A telephone's hook lever pivots beside its upright tube. We need the piece that carries the pivot. The datum is the pivot's axis, horizontal and 14 mm from the tube's axis.

- Tube: brass, 18 mm outside, 1.5 mm wall, with a switch rod moving inside. A 4.2 mm hole in its wall, 13 mm below the datum, is there for locating this piece. Nothing may reach into the bore.
- Lever: 3 mm thick, on a 3 mm pin. It passes through a window in the tube and swings 14 degrees.
- At the top of its swing, the lever's underside is level, 5 mm below the datum, from 3 mm toward the tube. It must stop there.
- The lever widens into a fork 9 mm out from the datum.
- A slammed receiver loads the pin with up to 490 N downwards.
- It is fixed for good, in plain view. 800 a year.

The lever needs support on both sides, so the piece is an 8 mm wide block with a 3.4 mm slot, leaving two 2.3 mm cheeks. The pin's 490 N bears on them at about 36 MPa. The slot's floor lies 5 mm below the pivot and is the lever's upper stop, so no extra part is needed.

Its back is hollowed to 9 mm radius to fit the tube and runs 27 mm down it. That gives about 175 mm² of braze, loaded at 2.8 MPa in shear. A 4 mm stub drops into the tube's hole and holds height and direction during brazing; at 1.4 mm long it stays inside the 1.5 mm wall.

The outer end is rounded 6.5 mm from the pivot, clear of the fork, and the outline sweeps down into the tube. Investment casting in brass gives that curved shape at 800 a year without a die-casting die, and leaves only the fits to machine.

The model, in FreeCAD:

```python
"""Bracket."""

import math

import FreeCAD as App
import Part
from FreeCAD import Vector

shaft_d = 18
pivot = Vector(-14, 0, 211)
stop_z = -5
bracket_w, bracket_slot = 8, 3.4
stub_d = 4
stub_l = 1.4
stub_z = -13
pivot_hole = 3


def radius_arc(start, end, radius):
    """Arc in an XZ plane, bulging to the left of its chord if radius > 0."""
    chord = end - start
    sag = abs(radius) - math.sqrt(radius**2 - (chord.Length / 2) ** 2)
    left = Vector(-chord.z, 0, chord.x).normalize()
    middle = (start + end) * 0.5 + left * math.copysign(sag, radius)
    return Part.Arc(start, middle, end).toShape()


points = [
    Vector(x, -bracket_w / 2, z)
    for x, z in [(7, 6), (0, 6), (-6.5, -0.5), (-3.2, -8), (0.6, -15.5), (7, -21.4)]
]
profile = Part.Wire(
    [
        Part.LineSegment(points[0], points[1]).toShape(),
        radius_arc(points[1], points[2], -6.5),
        radius_arc(points[2], points[3], -10),
        radius_arc(points[3], points[4], 11),
        radius_arc(points[4], points[5], -6.2),
        Part.LineSegment(points[5], points[0]).toShape(),
    ]
)
bracket = Part.Face(profile).extrude(Vector(0, bracket_w, 0))
side_edges = [e for e in bracket.Edges if e.BoundBox.YLength < 0.01]
bracket = bracket.makeFillet(0.6, side_edges)

shaft = Part.makeCylinder(shaft_d / 2, 60, Vector(-pivot.x, 0, -30))
stub = Part.makeCylinder(
    stub_d / 2,
    stub_l + 1,
    Vector(-pivot.x - shaft_d / 2 - 1, 0, stub_z),
    Vector(1, 0, 0),
)
slot = Part.makeBox(
    shaft_d,
    bracket_slot,
    7 - stop_z,
    Vector(-shaft_d / 2, -bracket_slot / 2, stop_z),
)
pin = Part.makeCylinder(
    pivot_hole / 2, 2 * bracket_w, Vector(0, -bracket_w, 0), Vector(0, 1, 0)
)

result = bracket.cut(shaft).fuse(stub).cut(slot).cut(pin).removeSplitter()
Part.show(result)
```
